- Spacer in a vacuum line: it hangs a suction cup's nipple 20 mm below the end of a hollow rod.
- Datum: the rod's end face, 20 mm across.
- Rod's port, above the datum: G1/4. It has an O-ring bore of 14.4 mm with a 15.6 mm mouth, 4.3 mm deep in all, then thread to 14.5 mm.
- Nipple, face 20 mm below the datum: G1/4 stud 12 mm long, with an 11 x 2 O-ring and a 14.2 mm pilot.
- Load: 50 N down and 30 N sideways, 59 mm below the datum.
- Tightened to 8 N m by spanner, and taken off when a panel needs another drop.
- Air way at least 5 mm; vacuum to -0.8 bar.
- Quantity: 60 a year.

It is a stud above and a port below, with something to turn it by. Brass C360 is chosen because the threads are undone and remade, and brass against aluminium doesn't gall.

The stud is 12 mm long. A pilot at its shoulder carries the O-ring past the port's lead-in, and the ring lies in an 11.2 mm relief, where the 14.4 mm bore squeezes its 2 mm cord by 20%. That relief is the weakest section: its far end is 4.3 mm above the datum, so 30 N at 63.3 mm makes 1,899 / 126 = 15 MPa.

A 24 mm rim, 3 mm thick with rounded edges, covers the rod's end face and gives the joint a firm shoulder. Below it comes a 19 mm hexagon, 17 mm long, so a spanner has plenty of flat. It leaves more than 1 mm of metal round the lower port's 15.6 mm mouth. A 6 mm hole joins the two ends. Port and blank are turned first, the hexagon is milled, and the stud is turned while the hexagon is held.

The part in CadQuery (millimetres):

```python
"""Cup adapter."""

from math import cos, radians, tan
import cadquery as cq

BREAK = 0.3
POINT = 118  # drill point angle
G14 = (13.16, 1.337, 11.8)
STUD_L = 12  # G1/4 to ISO 1179-2
RELIEF_D = 11.2
RELIEF_L = 2.7
GLAND_D = 14.4
GLAND_ANGLE, GLAND_LEAD = 20, 1.6  # after ISO 3601-2: a mouth of 15.6 takes a fitted ring of 15.2
GLAND_L = GLAND_LEAD + RELIEF_L
PILOT_D = GLAND_D - 0.2
PORT_TAP = 14.5  # depth of full thread
AIR_D = 6
ADAPTER_D, ADAPTER_RIM, ADAPTER_R = 24, 3, 1
ADAPTER_AF, ADAPTER_CORNERS, ADAPTER_L = 19, 21, 20
ADAPTER_DRILL = 16.5


def point_l(d):
    """Length of a twist drill's point."""
    return d / 2 / tan(radians(POINT / 2))


def revolved(*outline, z=0):
    """A solid of revolution about Z from (radius, height) corners, with its heights measured from z."""
    return (
        cq.Workplane("XZ", origin=(0, 0, z))
        .polyline(outline)
        .close()
        .revolve(360, (0, 0, 0), (0, 1, 0))
    )


def stud():
    """A male pipe thread, with a pilot at its shoulder and the relief that holds its O-ring between them."""
    r, relief, pilot = G14[0] / 2, RELIEF_D / 2, PILOT_D / 2
    return revolved(
        (0, 0),
        (pilot, 0),
        (pilot, GLAND_LEAD),
        (relief, GLAND_LEAD),
        (relief, GLAND_L),
        (r, GLAND_L),
        (r, STUD_L - r + relief),
        (relief, STUD_L),
        (0, STUD_L),
    )


def port(z):
    """A pipe thread behind an O-ring gland, going up from z."""
    r, core, bore = G14[0] / 2, G14[2], GLAND_D / 2
    mouth = bore + GLAND_LEAD * tan(radians(GLAND_ANGLE))
    return revolved(
        (0, 0),
        (mouth, 0),
        (bore, GLAND_LEAD),
        (bore, GLAND_L),
        (r, GLAND_L),
        (r, PORT_TAP),
        (core / 2, PORT_TAP),
        (core / 2, ADAPTER_DRILL),
        (0, ADAPTER_DRILL + point_l(core)),
        z=z,
    )


def hexagon(af, bottom, top, corners):
    """A hexagon chamfered at the bottom; corners is the diameter that its edges are turned down to."""
    corner = corners / 2
    drop = (corner - af / 2 + BREAK) * tan(radians(30))
    blank = revolved(
        (0, bottom),
        (af / 2 - BREAK, bottom),
        (corner, bottom + drop),
        (corner, top),
        (0, top),
    )
    return (
        cq.Workplane("XY", origin=(0, 0, bottom))
        .polygon(6, af / cos(radians(30)))
        .extrude(top - bottom)
        .intersect(blank)
    )


result = (
    cq.Workplane("XY")
    .circle(ADAPTER_D / 2)
    .extrude(-ADAPTER_RIM)
    .edges("%CIRCLE")
    .fillet(ADAPTER_R)
    .union(stud())
    .union(hexagon(ADAPTER_AF, -ADAPTER_L, -ADAPTER_RIM, ADAPTER_CORNERS))
    .cut(port(-ADAPTER_L))
    .faces(">Z")
    .workplane(origin=(0, 0, 0))
    .hole(AIR_D)
)
```
